The first gear stage of a robot's forearm roll needs a wheel that slows a motor pinion by 9 to 1: the pinion has 13 teeth of module 1.5, shifted by +0.4, is 22 mm wide and lies 97.5 mm away. The wheel sits on a 32.06 mm shaft, on a seat 22.5 mm long from a shoulder, with an 8 × 7 × 18 mm key sunk 4 mm into it, and a 130 mm hub turns beside it with its axis 156 mm from the shaft's. It runs in oil at up to 220 rpm, both ways, and passes 180 N m steadily and 470 N m at the peak; play at the teeth is set to 0.06 mm at the tightest place, so run-out matters, and 1,000 wheels are needed a year.

A ratio of 9 from 13 teeth asks for 117. To keep the 97.5 mm centres, the wheel takes a shift of −0.4 against the pinion's +0.4. It comes out 177.3 mm across and clears the neighbouring hub by about 2 mm.

At 470 N m the teeth carry 470 / 0.088 = 5.3 kN on a 20 mm face, so I use 16MnCr5, turned, hobbed and case-hardened. The flanks are then ground about the finished bore, to keep run-out small beside 0.06 mm of play.

The key can't carry the peak. At a 16 mm radius it would take 29 kN on about 30 mm² of side. The bore is therefore 32.00 mm and the wheel is shrunk on. To pass 0.06 mm of interference with 0.03 mm to spare, heat alone would take about 265 °C, which softens case-hardened teeth. So the wheel is warmed to 170 °C, which opens the bore by 0.055 mm, and the shaft is cooled in dry ice to about −75 °C, which takes 0.033 mm off it. With roughly 150 MPa in the joint and a friction of 0.14, it holds 0.14 × 150 × (π × 32 − 8) × 19 × 16 = 590 N m, the 8 mm being lost to the keyway. The keyway is 8 mm wide and goes right through, so it can be broached. The key is only a safeguard.

The model, in CadQuery:

```python
"""Idler wheel 4. z runs along the shaft from its shoulder, which is at z = -180; the wheel reaches to z = -160."""

import math
import cadquery as cq

KEYS = {17: (5, 5, 18, 3), 32: (8, 7, 18, 4), 50: (10, 8, 25, 5)}  # up to a shaft's diameter
STAGE_4A = (1.5, 13, 117, 0.4)
BACKLASH = {STAGE_4A: 0.06}  # of a mesh, at its tightest place


def thinning(stage):
    return BACKLASH[stage] / 2


def polar(r, angle):
    return r * math.cos(math.radians(angle)), r * math.sin(math.radians(angle))


def rotated(point, angle):
    c, s = polar(1, angle)
    return point[0] * c - point[1] * s, point[0] * s + point[1] * c


def sleeve(bore, outside, z0, z1, lead):
    """The profile of a ring, with its edges broken by lead."""
    a, b = bore / 2, outside / 2
    return [
        (b - lead, z0), (b, z0 + lead), (b, z1 - lead), (b - lead, z1),
        (a + lead, z1), (a, z1 - lead), (a, z0 + lead), (a + lead, z0),
    ]


def flank(stage, wheel, steps=4):
    """Points up the involute on the +y side of the gap that lies on +x, and the radius of the root."""
    module, teeth, shift, angle = stage[0], stage[1 + wheel], stage[3] * (1 - 2 * wheel), math.radians(20)
    pitch = module * teeth / 2
    base, root, tip = pitch * math.cos(angle), pitch + (shift - 1.25) * module, pitch + (shift + 1.05) * module
    low = max(base, root + 0.3 * module)
    at_base = (math.pi / 2 - 2 * shift * math.tan(angle) + thinning(stage) / module) / teeth - math.tan(angle) + angle
    rolls = [math.acos(min(base / (low + (tip - low) * (k / steps) ** 1.5), 1)) for k in range(steps + 1)]
    return [polar(base / math.cos(roll), math.degrees(at_base + math.tan(roll) - roll)) for roll in rolls], root


def toothed(stage, wheel, z0, z1):
    """A prism with the involute teeth of a stage's pinion or wheel; one tooth stands on +x."""
    module, teeth, (rising, root) = stage[0], stage[1 + wheel], flank(stage, wheel)
    falling = [(x, -y) for x, y in rising[::-1]]
    half_root = rising[0][1] - 0.17 * module
    pitch_angle = 360 / teeth

    outline = cq.Workplane("XY", origin=(0, 0, z0)).moveTo(*rotated(falling[0], pitch_angle / 2))
    for k in range(teeth):
        angle = (k + 0.5) * pitch_angle
        outline = (
            outline
            .spline([rotated(p, angle) for p in falling[1:]], includeCurrent=True)
            .lineTo(*rotated((root, -half_root), angle))
            .lineTo(*rotated((root, half_root), angle))
            .lineTo(*rotated(rising[0], angle))
            .spline([rotated(p, angle) for p in rising[1:]], includeCurrent=True)
            .lineTo(*rotated(falling[0], angle + pitch_angle))
        )
    return outline.close().extrude(z1 - z0)


def tip_r(stage, wheel):
    return stage[0] * (stage[1 + wheel] / 2 + 1 + stage[3] * (1 - 2 * wheel))


def wheel_profile(stage, bore, z0, z1):
    return sleeve(bore, 2 * tip_r(stage, 1), z0, z1, 0.5)


IDLER_WHEEL_4_TEETH = (-180, -160)
SHAFT = 32
IDLER_WHEEL_4 = wheel_profile(STAGE_4A, SHAFT, *IDLER_WHEEL_4_TEETH)
z0, z1 = IDLER_WHEEL_4_TEETH

# The way for a parallel key DIN 6885 A on the +x side of the shaft
key_width, key_height, key_length, key_depth = KEYS[SHAFT]
reach = SHAFT / 2 - key_depth + key_height + 0.3
keyway = cq.Workplane("XY", origin=(0, 0, z0)).box(reach, key_width, z1 - z0, centered=(False, True, False))

result = (
    cq.Workplane("XZ")
    .polyline(IDLER_WHEEL_4)
    .close()
    .revolve(360, (0, 0, 0), (0, 1, 0))
    .intersect(toothed(STAGE_4A, 1, z0, z1))
    .cut(keyway)
)
```
